The breaker's position pointer turns on a shaft that passes through the front wall of the box in a brass flange. The wall is 3 mm stainless 304, too thin to hold that flange well. Design the reinforcement behind it.

From the wall's outer face: the flange is 45 mm across and stands 7 mm out. Its spigot, 21.95 mm across, reaches 10 mm in and carries an O-ring within the wall's thickness. Three M4 x 16 screws with a locking and sealing coat on the thread hold the flange, on a radius of 17 mm, 120° apart. They are put in and taken out from outside alone.

The shaft only swings a light pointer through 60°, 10,000 times. The box is IP54 and works at -40 to +40 °C. One in each breaker, 2,000 a year.

Three millimetres of wall give an M4 screw only 3 / 0.7 = 4 turns of thread. A 6 mm ring welded behind it makes 9 mm, or nearly 13 turns. That is also what an M4 x 16 screw has left after the 7 mm flange, so the screws end level with the ring. The spigot is guided over 9 mm instead of 3, and still stands 1 mm clear at its inner end.

The pointer loads the flange very little, so the ring need only frame the screws. It is 49 mm across, 2 mm more than the flange all round, and leaves 5.5 mm of metal outside each thread.

It is cut by laser from stainless 304, the same steel as the wall. The 22 mm bore is reamed and the threads are tapped through wall and ring together after welding. Holes finished beforehand would have to be lined up, and could be pulled out of place by the heat. The threads open into the box outside the O-ring, so there the coat on the screws has to keep the water out.

The part in FreeCAD (millimetres):

```python
"""Flange seat."""

import math

import FreeCAD as App
import Part
from FreeCAD import Vector


def polar(radius, angle, about=(0, 0)):
    return Vector(
        about[0] + radius * math.cos(math.radians(angle)),
        about[1] + radius * math.sin(math.radians(angle)),
        0,
    )


FLANGE_D = 45
FLANGE_SPIGOT = 22
FLANGE_SCREW_R = 17
DOUBLER_T = 6
FLANGE_SCREWS = [polar(FLANGE_SCREW_R, 60 + 120 * k) for k in range(3)]


def flange_holes():
    """Reamed and tapped through the wall and what is welded behind it."""
    holes = [Part.makeCylinder(FLANGE_SPIGOT / 2, DOUBLER_T)]
    for screw in FLANGE_SCREWS:
        holes.append(Part.makeCylinder(4 / 2, DOUBLER_T, screw))  # tapped M4
    return holes


seat = Part.makeCylinder(FLANGE_D / 2 + 2, DOUBLER_T)
seat = seat.cut(flange_holes())

result = seat
Part.show(result)
```
